The frame of a portable drilling machine guides its head, houses its 230 V electrics and is the handle for all 28 kg. Datum: magnet's sole z 0, its front y 0, centre x 0.

It stands on the magnet's top, z 56, over M8 threads at x ±20.5, y 69 and x ±40, y 211.5. Two brass guide strips, 12 mm thick, lie within x ±43 with their fronts at y 40, from z 56 to 470, on M5 screws at x ±35.5. The feed shaft crosses at y 73, z 330, in bushes 32 and 24 mm outside that end at x ±52. Panels of 90 x 128 mm close the electrics at x ±49, round y 177, z 209.5. A coolant tank snaps into the top with a sump 76 mm wide.

The cutter pushes up with 2.5 kN at y -65. Chips and coolant fall into the column. Yearly: 2,000.

Column, electrical compartment and handle are one casting. Its hollows lie behind closed walls, from which steel cores could not be drawn, so it is cast in A356 in a gravity die round two sand cores. Walls of 4.5 mm weigh 4.5 x 2.7 = 12.2 kg/m²; welded from 3 mm steel they would weigh 23.6, and somebody has to carry the machine.

A bulkhead between the two cores shuts chips and coolant out of the electrics.

The cutter's thrust acts 127 mm ahead of the rack's pitch line and loads the guide with 2.5 x 127 = 318 N m. The strips therefore sit on rails 13 mm deep, which four ribs on each side tie to the column's walls. The frame's front is cut 0.3 mm behind the strips' faces, so the slide runs only on brass.

Under the heads of the magnet's bolts the foot is 10 mm thick. The handle is 26 mm wide, with its edges rounded for the hand. The foot is the datum for the guide, and the guide for the feed shaft's bores.

CAD program (build123d, mm):

```python
"""Frame."""

import math
from build123d import *

X, Y, Z = Vector(1, 0, 0), Vector(0, 1, 0), Vector(0, 0, 1)
CUT = Mode.SUBTRACT
STANDING = (Align.CENTER, Align.CENTER, Align.MIN)
SIDES = (1, -1)
PITCH = {3: 0.5, 4: 0.7, 5: 0.8, 6: 1, 8: 1.25, 10: 1.5}  # ISO 261 coarse
CLEAR = {3: 3.4, 4: 4.5, 5: 5.5, 6: 6.6, 8: 9}  # ISO 273 medium
DRAFT = 1
CAST_STOCK = 2  # on the machined faces of frame and slide
MAGNET_L = 220
MAGNET_H = 56
FRAME_FRONT, FRAME_TOP, FRAME_BACK = 40, 470, MAGNET_L + 42
FRAME_LIP = FRAME_FRONT + 0.3
FRAME_WALL, SWELL_WALL, CAST_FILLET = 4.5, 7, 3
PRINT_FRONT, PRINT_LOW, PRINT_TOP, PRINT_X = FRAME_FRONT - 55, MAGNET_H - 20, FRAME_TOP + 25, 70  # ends of the sand cores
BAND_X, BAND_BACK = 50, 77
BODY_X, BODY_EDGE, COLUMN_BACK, WAIST_BACK, KNEE_R = 43, 9, 120, 203, 40
LEDGE_TOP, LEDGE_BACK, LEDGE_R = 313, 243, 26
SHOULDER = ((COLUMN_BACK, 424), (183, LEDGE_TOP))
FOOT_TOP = MAGNET_H + 12
BOX_X, BOX_FRONT, BOX_LOW, BOX_TOP, BOX_CORNER, BOX_EDGE, BLEND = 55, 112, 112, 303, 30, 19, 5
HANDLE_W, HANDLE_EDGE = 26, 10
HANDLE_PEAK, HANDLE_PEAK_R, SADDLE_Y = (176, 496), 14, 128
HANDLE_EYE, HANDLE_EYE_R = ((126, 443), (166, 467), (227, 326)), 24
PANEL_X, PANEL_Y, PANEL_Z = 49, 177, 209.5
PANEL_W = 90
PANEL_H = 128
PANEL_R = 10
PANEL_ROOM = 2
PANEL_SCREWS = [(a * (PANEL_W / 2 - 7), b * (PANEL_H / 2 - 7)) for a in SIDES for b in SIDES]
WINDOW_W, WINDOW_H, WINDOW_LUG, PANEL_THREAD = PANEL_W - 6, PANEL_H - 6, 9, 7.5
THROAT_X, RAIL_BACK, STRIP_THREAD = 28, 65, 16
FOOT_HOLE_X, FOOT_HOLE_BACK = THROAT_X + 4, 185
FOOT_BOLTS = [(s * x, y) for x, y in ((20.5, 69), (40, 211.5)) for s in SIDES]
FOOT_SEAT_D = 14
FOOT_SEAT = FOOT_TOP - 2
STOP_X, STOP_LUG_Z, STOP_LUG_H = 17, 436, 22
GLAND_AT, GLAND_RISE, GLAND_THREAD, GLAND_SEAT_D = Vector(-27, 232, 309), 50, (16, 1.5), 28
GLAND_WAY = Y.rotate(Axis.X, GLAND_RISE)
GLAND_SHANK = 9
EARTH_X = 4
EARTH_Y = (208, 194)
EARTH_Z = 162
EARTH_RIB_Y, EARTH_RIB_EYE = (188, 216), 135
WALL_RIB_Z, WALL_RIB_X, WALL_RIB_L = (100, 165, 235, 372), 33, 36
TAP_SLOT_W, TAP_SLOT_LOW = 18, FRAME_TOP - 56
BULKHEAD_Y, ATTIC_Y = 130, 174
BULKHEAD = ((84, FOOT_TOP + 1), (BULKHEAD_Y, 95), (BULKHEAD_Y, 275), (ATTIC_Y, 280))  # its face: ramp, wall and roof
BULKHEAD_WAY = -Y.rotate(Axis.Z, -DRAFT)
CABLE_GLAND_AT, CABLE_GLAND_SEAT_D = Vector(16, ATTIC_Y - 1.5, 296), 23
STRIP_X = 43
STRIP_T = 12
STRIP_SEAT = FRAME_FRONT + STRIP_T
STRIP_SCREW_X = 35.5
STRIP_SCREW_Z = [108 + 85 * k for k in range(5)]
GIB_SCREW_Y, GIB_SCREW_Z = 47, (123, 243, 355, 456)
FEED_Y, FEED_Z, FEED_BOSS_X, FEED_BOSS_D = 73, 330, 52, 54
BUSH_BOSS_D = 44
HUB_BUSH, END_BUSH = (25, 32, 25), (18, 24, 18)  # ISO 2795
RACK_W = 15
SLIDE_BACK = FRAME_FRONT + STRIP_T - 0.5
CLIP_REACH = 8
CLIP_THREAD = 7
LOOP_CLIP_AT = Vector(0, BULKHEAD_Y, 264) + X.rotate(Axis.Z, -DRAFT) * (CABLE_GLAND_AT.X - CLIP_REACH)  # on the bulkhead
TANK_Y = 103
SUMP_PLAY = 0.4
SUMP_X = BODY_X - FRAME_WALL - SUMP_PLAY
BEAD_R, BEAD_H, BEAD_L, BEAD_Y, BEAD_Z = 5, 1.2, 16, -9, -7  # one on each side of the sump snaps 0.8 deep into the column's wall


def post(d, at, length, way=Z, mode=Mode.ADD):
    """A cylinder that starts at a point."""
    with Locations(Plane(Vector(at), z_dir=way)):
        Cylinder(d / 2, length, align=STANDING, mode=mode)


def bore(d, at, depth, way=Z):
    post(d, at, depth, way, CUT)


def boss(d, at, length, way=Z, draft=DRAFT, mode=Mode.ADD):
    """A drafted cylinder, d across where it starts."""
    with Locations(Plane(Vector(at), z_dir=way)):
        Cone(d / 2, d / 2 - length * math.tan(math.radians(draft)), length, align=STANDING, mode=mode)


def tapped(d, at, depth, way):
    """A blind thread, its tap drill three pitches deeper."""
    bore(d, at, depth, way)
    bore(d - PITCH[d], at, depth + 3 * PITCH[d], way)


def block(xs, ys, zs, mode=Mode.ADD):
    with Locations((sum(xs) / 2, sum(ys) / 2, sum(zs) / 2)):
        Box(abs(xs[1] - xs[0]), abs(ys[1] - ys[0]), abs(zs[1] - zs[0]), mode=mode)


def outline(plane, *corners):
    """A polygon of (u, v) or (u, v, corner radius)."""
    points = [c[:2] for c in corners]
    if sum(a[0] * b[1] - b[0] * a[1] for a, b in zip(points, points[1:] + points[:1])) < 0:
        points.reverse()
    with BuildSketch(plane) as sketch:
        Polygon(*points, align=None)
        for u, v, r in (c for c in corners if len(c) > 2):
            fillet(sketch.vertices().sort_by_distance((u, v, 0))[0], r)
    return sketch.sketch


def rounded(r, *corners):
    return [(*corner, r) for corner in corners]


def oblong(plane, at, w, h, r):
    with BuildSketch(plane) as sketch:
        with Locations(at):
            if 2 * r < min(w, h):
                RectangleRounded(w, h, r)
            else:
                SlotOverall(max(w, h), min(w, h), rotation=0 if w > h else 90)
    return sketch.sketch


def pillow(side_view, half_width, edge):
    """A cast body: its side view drawn both ways from the parting at x = 0, with draft and rounded edges."""
    with BuildPart() as body:
        extrude(side_view, half_width, taper=DRAFT)
        if edge:
            fillet(body.faces().sort_by(Axis.X)[-1].edges(), edge)
        mirror(about=Plane.YZ)
    return body.part


def frame_body():
    """Column, waist and the ledge under the handle; they run out past the front, top and foot, where they are cut off."""
    knee, heel = SHOULDER
    low, top = MAGNET_H - 36, FRAME_TOP + 40
    side = outline(
        Plane.YZ,
        *rounded(15, (0, low), (WAIST_BACK, low)), (WAIST_BACK, BOX_LOW + BOX_CORNER), (LEDGE_BACK, PANEL_Z, 15), (LEDGE_BACK, LEDGE_TOP, LEDGE_R),
        *rounded(KNEE_R, heel, knee), *rounded(15, (COLUMN_BACK, top), (0, top)),
    )
    return pillow(side, BODY_X, BODY_EDGE)


def frame_box(inset):
    """The electrical compartment, with its bowed back."""
    front, back, low, top = BOX_FRONT + inset, FRAME_BACK - inset, BOX_LOW + inset, BOX_TOP - inset
    with BuildSketch(Plane.YZ) as side:
        with BuildLine():
            Polyline((back - 4, top), (front, top), (front, low), (back - 11, low))
            ThreePointArc((back - 11, low), (back, 230), (back - 4, top))
        make_face()
        fillet(side.vertices(), BOX_CORNER - inset)
    return pillow(side.sketch, BOX_X - inset, BOX_EDGE - inset)


def frame_handle():
    """Both its ends flare into the body."""
    root, spring, (neck, crown, foot) = COLUMN_BACK - 25, BOX_TOP - 25, HANDLE_EYE
    with BuildSketch(Plane.YZ) as side:
        with BuildLine():
            Polyline(HANDLE_PEAK, (root, FRAME_TOP - 18), (root, 382), neck, crown)
            ThreePointArc(crown, (213, 392), foot)
            Polyline(foot, (170, spring), (257, spring))
            ThreePointArc((257, spring), (241, 392), HANDLE_PEAK)
        make_face()
        for y, z, r in (*rounded(HANDLE_EYE_R, *HANDLE_EYE), (*HANDLE_PEAK, HANDLE_PEAK_R)):
            fillet(side.vertices().sort_by_distance((y, z, 0))[0], r)
    with BuildPart() as handle:
        extrude(side.sketch, HANDLE_W / 2, dir=X, taper=DRAFT)
        fillet([e for e in handle.faces().sort_by(Axis.X)[-1].edges() if e.center().Y > root + 1 and e.center().Z > spring + 1], HANDLE_EDGE)
        mirror(about=Plane.YZ)
    return handle.part


def gland_pad():
    with BuildPart() as pad:
        side = Plane((0, GLAND_AT.Y, GLAND_AT.Z), x_dir=GLAND_WAY, z_dir=-X)
        extrude(outline(side, (-GLAND_SHANK, -12), (1.5, -12), (1.5, 12), (-GLAND_SHANK, 12)), 11.5 - GLAND_AT.X, taper=DRAFT)
        fillet(pad.faces().sort_by(Axis.X)[0].edges().filter_by(Axis((0, 0, 0), GLAND_WAY)), 11)
    return pad.part


def under_shoulder(y):
    """The point on the inside of the frame's sloping back."""
    (back, knee), (heel, ledge) = SHOULDER
    slope = (knee - ledge) / (heel - back)
    return y, knee - slope * (y - back) - FRAME_WALL * math.hypot(1, slope)


def column_core():
    """The room ahead of the bulkhead, for pinion, hose and cable; its sand core has prints at front, top and foot."""
    back, corner, channel = COLUMN_BACK - FRAME_WALL, CAST_FILLET + 1, STRIP_SEAT - CAST_STOCK
    side = outline(
        Plane.YZ,
        *rounded(corner, (back, PRINT_TOP), (RAIL_BACK, PRINT_TOP), (RAIL_BACK, FOOT_TOP + 0.5), *BULKHEAD, under_shoulder(ATTIC_Y)), (*under_shoulder(back), KNEE_R + FRAME_WALL),
    )
    front, low, top = BOX_FRONT + SWELL_WALL, BOX_LOW + BOX_CORNER - SWELL_WALL, BOX_TOP - SWELL_WALL
    eaves, ridge = ((y - 1, z + 1) for y, z in BULKHEAD[2:])
    swell = outline(Plane.YZ, *rounded(corner, (front, low), (eaves[0], low), eaves, ridge, (ridge[0], top)), (front, top, BOX_CORNER - SWELL_WALL))
    with BuildPart() as core:
        add(pillow(side, BODY_X - FRAME_WALL, CAST_FILLET))
        for s in SIDES:
            boss(BUSH_BOSS_D, (s * THROAT_X, FEED_Y, FEED_Z), BODY_X - THROAT_X, X * s, -2 * DRAFT, CUT)
            fillet(core.edges(Select.NEW), CAST_FILLET - 1)
            ribs = [oblong(Plane.YZ.offset(s * WALL_RIB_X), (RAIL_BACK, z), 2 * WALL_RIB_L, 0.8 * FRAME_WALL, FRAME_WALL).face() for z in WALL_RIB_Z]  # they brace the rails
            extrude(ribs, BODY_X - WALL_RIB_X, dir=X * s, taper=-3 * DRAFT, mode=CUT)
            fillet(core.edges(Select.NEW), CAST_FILLET - 1)
        with Locations((0, TANK_Y, FRAME_TOP)):
            add(tank_beads(-SUMP_PLAY))
        boss(CABLE_GLAND_SEAT_D - 4, CABLE_GLAND_AT - Y * 1.5, FRAME_WALL, Y, -45, CUT)
        add(pillow(swell, PANEL_X - FRAME_WALL, CAST_FILLET))
        block((-THROAT_X, THROAT_X), (PRINT_FRONT, RAIL_BACK + 2 * corner), (FOOT_TOP, PRINT_TOP - corner))
        for width, reach, height in ((2 * THROAT_X, SLIDE_BACK + 10, FOOT_TOP), (RACK_W + 4, RAIL_BACK + 1, FOOT_TOP), (2 * (STRIP_X - CAST_STOCK), channel, PRINT_TOP - corner)):
            extrude(oblong(Plane.XY.offset(PRINT_LOW), (0, (PRINT_FRONT + reach) / 2), width, reach - PRINT_FRONT, CAST_FILLET), height - PRINT_LOW)  # the slide comes in from below
        block((STOP_X - 4, THROAT_X), (SLIDE_BACK + 1, SLIDE_BACK + 10), (STOP_LUG_Z, STOP_LUG_Z + STOP_LUG_H), CUT)  # its upper stop
    return core.part


def compartment_core():
    """The electrical compartment, which the bulkhead shuts off from fingers, chips and coolant; its core has prints in both windows and the foot."""
    toe, knee, eaves, ridge = ((y + FRAME_WALL, z - FRAME_WALL) for y, z in BULKHEAD)
    front, attic, waist, corner = knee[0] + 1, ridge[0] + 1, WAIST_BACK - FRAME_WALL, CAST_FILLET + 1
    rim = FRAME_WALL + PANEL_ROOM
    back, low, top = PANEL_Y + PANEL_W / 2 + rim, PANEL_Z - PANEL_H / 2 - rim, PANEL_Z + PANEL_H / 2 + rim
    round_recess = outline(
        Plane.YZ,
        (front, BOX_LOW), (front, low, rim), *rounded(PANEL_R + rim, (back, low), (back, top)), (attic, top, rim), (attic, BOX_TOP), (FRAME_BACK, BOX_TOP), (FRAME_BACK, BOX_LOW),
    )
    back, low, top = back + 2 * corner, low - 2 * corner, top + 2 * corner
    under_recess = outline(Plane.YZ, *rounded(corner, (front + 1, low), (front + 1, eaves[1] - 0.5), (attic + 1, ridge[1] - 0.5), (attic + 1, top), (back, top), (back, low)))
    ramp = lambda z: (toe[0] + (z - toe[1]) * (knee[0] - toe[0]) / (knee[1] - toe[1]), z)
    ledge, ceiling = LEDGE_BACK - FRAME_WALL, LEDGE_TOP - FRAME_WALL
    stem = outline(
        Plane.YZ,
        *rounded(corner, ramp(FOOT_TOP), knee, eaves, ridge, (ridge[0], ceiling + 7)), (ridge[0] + 16, ceiling, KNEE_R / 2), (ledge, ceiling, LEDGE_R - FRAME_WALL),
        *rounded(corner, (ledge, PANEL_Z), (waist, PANEL_Z), (waist, FOOT_TOP)),
    )
    foot_hole = outline(Plane.YZ, *rounded(corner, (toe[0] + 1, PRINT_LOW), (toe[0] + 1, toe[1]), (front, knee[1]), (FOOT_HOLE_BACK, knee[1]), (FOOT_HOLE_BACK, PRINT_LOW)))
    with BuildSketch(Plane.YZ) as window:  # a lug in each corner takes a screw
        with Locations((PANEL_Y, PANEL_Z)):
            Rectangle(WINDOW_W, WINDOW_H - 2 * WINDOW_LUG)
            Rectangle(WINDOW_W - 2 * WINDOW_LUG, WINDOW_H)
        fillet(window.vertices(), corner)
    with BuildPart() as core:
        add(frame_box(FRAME_WALL))
        add(pillow(round_recess, BOX_X, 0), mode=Mode.INTERSECT)
        fillet(core.edges(Select.NEW), CAST_FILLET)
        add([pillow(under_recess, PANEL_X - FRAME_WALL, CAST_FILLET), pillow(stem, BODY_X - FRAME_WALL, CAST_FILLET), pillow(window.sketch, PRINT_X, 0)])
        with BuildSketch(Plane.YZ):  # rib for the earth screws, with an eye for a cable tie
            with Locations((sum(EARTH_RIB_Y) / 2, MAGNET_H)):
                RectangleRounded(EARTH_RIB_Y[1] - EARTH_RIB_Y[0], EARTH_Z + 6 - MAGNET_H, 5, align=(Align.CENTER, Align.MIN))
            with Locations((EARTH_RIB_Y[0] + 11, EARTH_RIB_EYE)):
                Circle(6, mode=CUT)
        extrude(amount=EARTH_X, both=True, mode=CUT)
        fillet(core.edges(Select.NEW), CAST_FILLET - 1)
        add(pillow(foot_hole, FOOT_HOLE_X, CAST_FILLET))
        add(gland_pad(), mode=CUT)
    return core.part


def frame_bounds(front, low, top):
    """The side view within front, sole and top; only the handle rises above it."""
    back, peak, saddle = FRAME_BACK + 2, HANDLE_PEAK[1], SADDLE_Y - 3
    return outline(Plane.YZ, (front, low), (back, low), (back, peak), (saddle, peak), (saddle, top), (front, top))


def frame_blank():
    """What the two halves of the die enclose, with stock on front, top, sole and the feed shaft's bosses."""
    front, low, top = FRAME_LIP - CAST_STOCK - 0.5, MAGNET_H - CAST_STOCK - 0.5, FRAME_TOP + CAST_STOCK + 0.5
    with BuildSketch(Plane.YZ) as band:
        Polygon((0, 20), (MAGNET_L, 20), (MAGNET_L, FOOT_TOP), (BAND_BACK, FOOT_TOP), (BAND_BACK, FRAME_TOP + 20), (0, FRAME_TOP + 20), align=None)
        with Locations((FEED_Y, FEED_Z)):
            Circle(36)
        fillet([v for v in band.vertices() if abs(v.X - BAND_BACK) < 0.01 and v.Y < FRAME_TOP], 10)
        fillet(band.vertices().sort_by_distance((MAGNET_L, FOOT_TOP, 0))[0], 2.5)
    with BuildPart() as blank:
        add(frame_body())
        add(pillow(band.sketch, BAND_X, 2))
        fillet([e for e in blank.edges(Select.NEW) if low < e.center().Z < top and e.center().Y > front], CAST_FILLET)
        for body in (frame_box(0), frame_handle()):
            add(body)
            fillet(blank.edges(Select.NEW), BLEND)
        add(pillow(frame_bounds(front, low, top), BOX_X + 1, 0), mode=Mode.INTERSECT)
        add(gland_pad())
        for s, bush in zip(SIDES, (HUB_BUSH, END_BUSH)):
            face = FEED_BOSS_X + CAST_STOCK / 2
            boss(FEED_BOSS_D + 2, (s * BAND_X, FEED_Y, FEED_Z), face - BAND_X, X * s, 25)
            boss(bush[1] - CAST_STOCK, (s * face, FEED_Y, FEED_Z), face - THROAT_X, -X * s, 2 * DRAFT, CUT)
            seat = Plane((s * PANEL_X, PANEL_Y, PANEL_Z), x_dir=Y, z_dir=X * s)
            extrude(oblong(seat, (0, 0), PANEL_W + 2 * PANEL_ROOM, PANEL_H + 2 * PANEL_ROOM, PANEL_R + PANEL_ROOM), 10, taper=-3 * DRAFT, mode=CUT)
            fillet(blank.faces().sort_by_distance(seat.origin)[0].edges(), PANEL_ROOM - 0.2)
    return blank.part


def tank_beads(inset):
    """They hold the tank in the column against a straight pull of about 240 N; it is rocked in and out with about 60."""
    r = BEAD_R - inset
    with BuildPart() as beads:
        with Locations(*((s * (SUMP_X + BEAD_H - BEAD_R), BEAD_Y, BEAD_Z) for s in SIDES)):
            Cylinder(r, BEAD_L - 2 * inset, rotation=(90, 0, 90))
        fillet(beads.edges().filter_by(GeomType.CIRCLE), r - 1)
    return beads.part


blank, cores = frame_blank(), [column_core(), compartment_core()]
with BuildPart() as frame:
    add(blank)
    add(cores, mode=CUT)
    extrude(frame_bounds(FRAME_LIP, MAGNET_H, FRAME_TOP), BOX_X + 1, both=True, mode=Mode.INTERSECT)
    with Locations(*FOOT_BOLTS):
        bore(CLEAR[8], Z * MAGNET_H, FOOT_TOP - MAGNET_H)
        bore(FOOT_SEAT_D, Z * FOOT_SEAT, 4)
    extrude(oblong(Plane.YZ.offset(-BAND_X), (TANK_Y, FRAME_TOP), TAP_SLOT_W, 2 * (FRAME_TOP - TAP_SLOT_LOW), 6.5), BAND_X - THROAT_X, mode=CUT)

    # Guide and feed
    block((-STRIP_X, STRIP_X), (FRAME_FRONT, STRIP_SEAT), (MAGNET_H, FRAME_TOP), CUT)
    for s, bush in zip(SIDES, (HUB_BUSH, END_BUSH)):
        bore(FEED_BOSS_D + 2, (s * FEED_BOSS_X, FEED_Y, FEED_Z), CAST_STOCK, X * s)
        bore(bush[1], (s * FEED_BOSS_X, FEED_Y, FEED_Z), FEED_BOSS_X - THROAT_X, -X * s)
    with Locations(*((s * STRIP_SCREW_X, 0, z) for s in SIDES for z in STRIP_SCREW_Z)):
        tapped(5, Y * STRIP_SEAT, STRIP_THREAD, Y)
    with Locations(*(Z * z for z in GIB_SCREW_Z)):
        bore(5, (STRIP_X, GIB_SCREW_Y), BAND_X - STRIP_X, X)

    # Electrical compartment
    with Locations(*((0, PANEL_Y + y, PANEL_Z + z) for y, z in PANEL_SCREWS)):
        for s in SIDES:
            tapped(3, X * s * PANEL_X, PANEL_THREAD, -X * s)
    for at, way, seat, depth in ((GLAND_AT, GLAND_WAY, GLAND_SEAT_D, 30), (CABLE_GLAND_AT, -Y, CABLE_GLAND_SEAT_D, GLAND_SHANK)):
        bore(seat, at, 5, way)
        bore(GLAND_THREAD[0], at, depth, -way)
    bore(3, LOOP_CLIP_AT, CLIP_THREAD, -BULKHEAD_WAY)
    with Locations(*(Y * y for y in EARTH_Y)):
        bore(4, (EARTH_X, 0, EARTH_Z), 2 * EARTH_X, -X)

result = frame.part
```
